Please close the rear of a small motor and hold its rear bearing there. Datum: the floors of four notches, 6 mm wide and 90° apart, in the rim of the steel can; + points out of the motor.

The can is 44 mm outside and 42 inside. Its 1 mm wall stands beyond the notch floors between them and is soft enough to be formed. The bearing, 16 × 5 mm, lies from 0.6 to 5.6 and must be free to slide. Behind it goes a wave washer, 15.6 mm across, which presses 13 N when it has 0.9 mm of room. The line cannot shim that gap.

A rubber grommet, 7.8 × 13 mm with 1 mm corners, passes through with its centre 14.2 mm from the axis, its 7.8 mm lying along the radius to one notch. A circuit board's header ends at −1.7. The can hangs inside a mower's body, where damp air gets in. Volume: 200,000 a year.

The spring's room must come right without shims, so one drawn piece sets it. It is 1 mm DC01 sheet, zinc-plated against damp.

Four lugs, 5.5 mm wide, lie on the notch floors. The bearing pocket's floor is drawn to 6.5 mm beyond them, which leaves 0.9 mm behind the bearing. On this part, only the depth of the draw enters that gap.

The pocket is sized to 16.02 mm in the last draw, so the bearing's outer ring can slide under the spring. It is closed at the end, with no hole to let dirt in.

Between the lugs the disc is 41.85 mm across and fits inside the can. The can's rim is rolled over its edge there, which needs no screws. The grommet's opening is pierced after drawing. It starts 10.3 mm from the axis, just clear of the pocket's rounded mouth.

The model, in build123d:

```python
"""End shield. The can's notch floors, the brief's datum, lie at z = 1, and -z points out of the motor."""

from build123d import *

CAN_D = 44
CAN_T = 1
CAN_BORE = CAN_D - 2 * CAN_T
POCKET_D = 16.02
POCKET_L = 6.5
POCKET_CORNER = 0.3
POCKET_MOUTH = 1
SHIELD_D = CAN_BORE - 0.15
SHIELD_LEAD = 0.3
RIM_NOTCH_ANGLES = range(0, 360, 90)
RIM_NOTCH_W = 6
RIM_NOTCH_PLAY = 0.5
HEADER_R = 14.2
GROMMET_SIZE, GROMMET_CORNER = (7.8, 13), 1
OUTWARD = (Align.MIN, Align.CENTER)


def section(points, rounds=()):
    """A half section for a revolve about z, from (r, z) corners; rounds lists (corner's index, radius)."""
    with BuildSketch(Plane.XZ) as half:
        with BuildLine():
            Polyline(*points, close=True)
        make_face()
        for index, radius in rounds:
            fillet(half.vertices().sort_by_distance((*points[index], 0))[0], radius)
    return half.sketch


def pocket_section(rim, rounds=()):
    """Section of a drawn sheet with its face on z = 0 and a bearing pocket toward -z; rim lists the corners of its outer part."""
    seat, t = POCKET_D / 2, CAN_T
    corners = [(seat, t), (seat, t - POCKET_L), (0, t - POCKET_L), (0, -POCKET_L), (seat + t, -POCKET_L), (seat + t, 0), *rim]
    return section(corners, [(0, POCKET_MOUTH + t), (1, POCKET_CORNER), (4, POCKET_CORNER + t), (5, POCKET_MOUTH), *[(6 + k, radius) for k, radius in rounds]])


def grommet_outline(more=0.0):
    with BuildSketch() as outline:
        with Locations((-HEADER_R, 0)):
            RectangleRounded(GROMMET_SIZE[0] + 2 * more, GROMMET_SIZE[1] + 2 * more, GROMMET_CORNER + more)
    return outline.sketch


rim = SHIELD_D / 2
with BuildPart() as shield:
    revolve(pocket_section([(rim, 0), (rim, CAN_T - SHIELD_LEAD), (rim - SHIELD_LEAD, CAN_T)]), Axis.Z)
    with BuildSketch():  # lugs
        for angle in RIM_NOTCH_ANGLES:
            Rectangle(CAN_D, RIM_NOTCH_W - RIM_NOTCH_PLAY, rotation=angle, align=OUTWARD)
        Circle(CAN_D / 2, mode=Mode.INTERSECT)
        Circle(rim - 1, mode=Mode.SUBTRACT)
    extrude(amount=CAN_T)
    extrude(grommet_outline(), CAN_T + 1, both=True, mode=Mode.SUBTRACT)

result = shield.part
```
